A drone's removable top cover must keep rain out where it meets the lower shell. This part closes that joint.

- Both rims follow one outline, symmetric about x = 0. Its corners lie at x ±54, 76, 114, 102, 114, 76 and 60 mm for y -144, -108, -70, 0, 70, 108 and 160 mm, rounded to 7 mm.
- The lower rim is 2 mm thick and the cover's edge 1.7 mm, flush on the outside.
- Metal posts stop the cover with 2.1 mm between the rims.
- Six M3 screws close it, at least 10 mm inside the outline, so the closing force must stay low.
- The cover is opened for service and must seal again.
- -20 to 55 °C, sun and showers.
- 100 a year.

The gap is fixed at 2.1 mm and six small screws must close it, so the seal has to be soft. I use closed-cell EPDM foam, which takes up no water.

It is 3.2 mm thick when free. The posts stop the cover at 2.1 mm, a squeeze of 1.1/3.2 = 34%, however hard the screws are turned.

The ring is 5 mm wide and flush with the outline outside. Both thin edges bear on its outer part, with 3 mm to spare inward if the cover sits a little off. Outward there is nothing to spare, but a cover that sits 0.4 mm out still bears with 1.3 mm of its 1.7 mm edge. The outer corners keep the rims' 7 mm radius and the inner ones have 2 mm.

Laser cutting the whole star from one sheet leaves no butt joint for water to enter, and needs no tool.

The ring is glued to the lower rim only, so it stays in place when the cover comes off.

The model, in CadQuery:

```python
"""Canopy gasket."""

import cadquery as cq

NOSE, TAIL = -144, 160
STAR = [(54, NOSE), (76, -108), (114, -70), (102, 0), (114, 70), (76, 108), (60, TAIL)]
STAR_R = 7
GASKET_W = 5
GASKET_T = 3.2


def both_sides(half):
    return [*half, *((-x, y) for x, y in reversed(half))]


def inset(points, by):
    """An anticlockwise polygon with each side moved inward."""
    moved = []
    for a, b, c in zip([points[-1], *points], points, [*points[1:], points[0]]):
        u, v = ((cq.Vector(q) - cq.Vector(p)).normalized() for p, q in ((a, b), (b, c)))
        shift = cq.Vector(-u.y - v.y, u.x + v.x) * (by / (1 + u.dot(v)))
        moved.append((b[0] + shift.x, b[1] + shift.y))
    return moved


def outline(half, radius, by=0.0):
    """A symmetric outline with round corners, drawn in by the given amount."""
    points = inset(both_sides(half), by)
    return cq.Sketch().polygon([*points, points[0]]).vertices().fillet(radius).reset()


opening = (
    cq.Workplane("XY")
    .placeSketch(outline(STAR, STAR_R - GASKET_W, GASKET_W))
    .extrude(GASKET_T)
)
gasket = cq.Workplane("XY").placeSketch(outline(STAR, STAR_R)).extrude(GASKET_T).cut(opening)

result = gasket
```
